Floor of a battery drawer that slides sideways into an aircraft's cabin. Closed, it is also the lid of a bin of damp petals below, so gaps must be small.

Datum: hub axis, x forward, y left; z from the ground. The end walls are at x = ±129. Each carries two rails 8 mm deep, one with its top at z = 184 and one with its underside at z = 187.5. The far wall is at y = -98.3. The drawer's front, 3 mm thick, rests on the cabin's left wall, outer face at y = 102.3 here.

Two upright brackets, 3 mm thick, stand on it with inner faces at x = ±115; each has a tongue 24 mm long at y = 20. The battery, 195 x 76 x 66 mm and 1.95 kg, lies against the front bracket, centred on y = 0. A fuse, 22 x 42 x 26 mm, sits at (-98, 42). Both are held by 20 mm webbing straps.

Full thrust with an empty bin gives 2.8 g. It is pulled out at every refill. 30 a year.

The rails leave a 3.5 mm gap, so a 3 mm sheet slides with 0.5 mm to spare. I use plywood: light, insulating under a battery, and glued easily to the front and brackets. It is laser-cut, then varnished against the petals' damp.

The sheet fills the bay with 0.5 mm of play at each end wall and at the far wall, because it has to act as a lid. The two far corners are cut back 3 mm to find the rails.

At 2.8 g the battery presses with 54 N in the middle of a 258 mm span. Spread over its length, that is about 2,200 N·mm over 300 mm³, or 7 MPa. Along its face grain, birch plywood bears several times that, and at about 12,000 MPa of stiffness the sheet sags some 3 mm. So no ribs are needed, provided that the face grain runs along x. With the grain along y it would sag over ten times as far, so the cutting file must show the direction.

Two tenons, 24 mm wide, go through the drawer's front, and two slots take the brackets' tongues. Pairs of slots, 22 x 3 mm, sit right beside the battery and the fuse, so the straps pull straight down. The battery's two straps are 92 mm apart, about half its length.

CAD program (build123d, mm):

```python
"""Battery tray. Its underside is drawn at z = 0, which is z = 184 above the ground; x and y are the aircraft's."""

import math
from build123d import *

def cos(degrees):
    return math.cos(math.radians(degrees))


def tan(degrees):
    return math.tan(math.radians(degrees))


SKIN = 1
SIDE = 122
LEAN = 6
BAY = 132
PLY, TENON, TENON_PLAY = 3, 24, 0.1
BIN = BAY - PLY
TRAY_Z = 184
TRAY_PLAY = 0.5
TRAY_TENON_X = 45
CHEEK_X = 115
CHEEK_TENON_Y = 20
BATTERY, FUSE, FUSE_AT = (195, 76, 66), (22, 42, 26), (-98, 42)
BATTERY_X = CHEEK_X - BATTERY[0] / 2  # it lies against the front cheek
STRAP_X = (BATTERY_X - 46, BATTERY_X + 46)
STRAP_SLOT = (22, 3)


def wall_y(z, depth=0):
    """Half the cabin's width in the bay, at that height and depth under the skin."""
    return SIDE - z * tan(LEAN) - depth / cos(LEAN)


near, far, play = wall_y(TRAY_Z + PLY), TRAY_PLAY - wall_y(TRAY_Z + PLY, SKIN + PLY), 2 * TENON_PLAY
with BuildPart() as part:
    with BuildSketch() as sketch:
        with Locations((0, (near + far) / 2)):
            Rectangle(2 * (BIN - TRAY_PLAY), near - far)
        chamfer(sketch.vertices().group_by(Axis.Y)[0], PLY)  # lead-in
        with Locations((-TRAY_TENON_X, near), (TRAY_TENON_X, near)):
            Rectangle(TENON, 2 * PLY)
        with Locations(*[(side * (CHEEK_X + PLY / 2), CHEEK_TENON_Y) for side in (-1, 1)]):
            Rectangle(PLY + play, TENON + play, mode=Mode.SUBTRACT)
        with Locations(*[(x, side * (BATTERY[1] + STRAP_SLOT[1]) / 2) for x in STRAP_X for side in (-1, 1)]):
            Rectangle(*STRAP_SLOT, mode=Mode.SUBTRACT)
        with Locations(*[(FUSE_AT[0] + side * (FUSE[0] + STRAP_SLOT[1]) / 2, FUSE_AT[1]) for side in (-1, 1)]):
            Rectangle(*STRAP_SLOT, rotation=90, mode=Mode.SUBTRACT)
    extrude(amount=PLY)

result = part.part
```
